A calf stall tips up about a pipe near the floor. On each side, one upright piece has to back the pipe's bearing and stop the stall at 90 degrees. That makes 1,000 a year.

Sizes are from the stall's middle (x) and the floor (z). The floor plate's top is at z = 6 mm. The bearing, 30 mm wide about x = 163, is pulled against the front of your piece by two M8 bolts at z = 32 and 92, 2.6 kN each. A steel cheek, welded to the same floor plate, stands square to it at x = 128 to 136, with its top at z = 100. That top runs from 6 mm in front of the bearing's back to 12 mm behind it. Between cheek and bearing, a finger 8 mm thick at x = 139 to 147 swings up to z = 100 and pushes upwards with 4.2 kN.

Outdoor conditions: manure, ammonia, hosing down.

The bearing needs a flat back and the finger needs a roof over it. One 6 mm S235 plate does both, laser-cut, welded upright on the floor plate and to the cheek's top, then galvanised with them.

Its stand is 31 mm wide, from x = 149 to 180, behind the bearing, with 9 mm holes for the bolts. At z = 100 a head 16 mm deep reaches inwards over the finger and onto the cheek. So the finger strikes between two supports only 13 mm apart. Its middle is 11 mm from the cheek's and 21.5 mm from the stand's, so the cheek holds 2.8 kN and the stand 1.4 kN. In the head that makes 2.8 kN / (16 x 6 mm) = 29 MPa in shear, and 2.8 kN x 11 mm / (6 x 16² / 6 mm³) = 120 MPa in bending, half of S235's yield strength. At the upper bolt hole the stand has 22 x 6 mm left, and its share of the load makes 11 MPa.

The finger pushes upwards, so the cheek holds the head only by their weld. Fillets won't do: the cheek is only 8 mm thick, and EN 1993-1-8 lets no fillet under 30 mm carry load. So the head's underside is ground to a bevel there from front and back before welding, and welded through to the cheek's top: 2.8 kN / (8 x 6 mm) = 58 MPa. On the side towards the finger the weld is ground flush with the cheek.

If the head ended over the finger, the whole 4.2 kN would also bend the stand sideways. The finger keeps 3 mm from the cheek and 2 mm from the stand, which leaves room for zinc and welding distortion.

CAD program (CadQuery, mm):

```python
"""Pivot lug."""

import cadquery as cq

PIVOT_Z = 62
PLATE_T = 6
BLOCK_X = 163
BLOCK_W = 30
BLOCK_BOLT = 30
FINGER_REACH = 38
CHEEK_X = 128

BLOCK_BOLTS = [(BLOCK_X, PIVOT_Z + side * BLOCK_BOLT) for side in (-1, 1)]
STOP_HEAD = PIVOT_Z + FINGER_REACH


def make_pivot_lug():
    """The right-hand lug. Its head bridges to the cheek and stops the finger: 4.2 kN at full tilt and height."""
    outer, neck = BLOCK_X + BLOCK_W / 2 + 2, BLOCK_X - BLOCK_W / 2 + 1
    return (
        cq.Workplane("XZ")
        .polyline([
            (neck, PLATE_T),
            (outer, PLATE_T),
            (outer, STOP_HEAD + 16),
            (CHEEK_X + 8, STOP_HEAD + 16),
            (CHEEK_X, STOP_HEAD),
            (neck, STOP_HEAD),
        ])
        .close()
        .extrude(-PLATE_T)
        .edges("|Y and >Z")
        .fillet(4)
        .edges(cq.selectors.NearestToPointSelector((neck, PLATE_T / 2, STOP_HEAD)))
        .fillet(1)
        .pushPoints(BLOCK_BOLTS)
        .hole(9)
    )


result = make_pivot_lug()
```
